Each folding propeller blade of a drone turns on a 6 mm steel pivot between two aluminium faces 9.8 mm apart, and its carbon shank is 7.6 mm thick and 24 mm wide with a round end. One of these parts lies above the shank and one below; they must keep carbon off aluminium, let the blade swing freely by hand, and bear the 9 N m with which its lift tries to tip it. A spring washer, in a seat 19 mm across and 0.8 mm deep in the upper face, presses the stack with 25 N to take up what play is left. With 24 on each drone, 960 are used a year, all outdoors and without grease.

Acetal slides dry on both aluminium and carbon and hardly swells in rain, so it needs no grease.

The tipping moment asks for width. I make the washer 24 mm across, as wide as the shank. With the force acting over some 16 mm, 9 N m becomes 560 N, or about 2.7 MPa on half the lower washer's face. The upper one bears only outside the spring's 19 mm seat, at nearly 7 MPa, which acetal also stands.

Thickness decides whether the blade is free. Two washers of 1 mm and the shank make 9.6 mm, which leaves 0.2 mm in the gap, so only the spring presses on the blade. At a friction of 0.2 that is 25 x 0.2 x 8 mm x 2 faces = 0.08 N m. Stock sheet varies too much for such a small gap, so 2 mm sheet is skimmed to 1 mm first and the rings are then milled out of it. The bore is 6.3 mm, loose on the pivot.

The model, in CadQuery:

```python
"""Blade washer."""

import cadquery as cq

SHANK_W = 24
WASHER_T = 1
WASHER_BORE = 6.3


def make_blade_washer():
    """As wide as the shank, whose bending moment it bears; skimmed to thickness, so that the blade keeps its play."""
    return (
        cq.Workplane("XY")
        .circle(SHANK_W / 2)
        .circle(WASHER_BORE / 2)
        .extrude(WASHER_T)
    )


result = make_blade_washer()
```
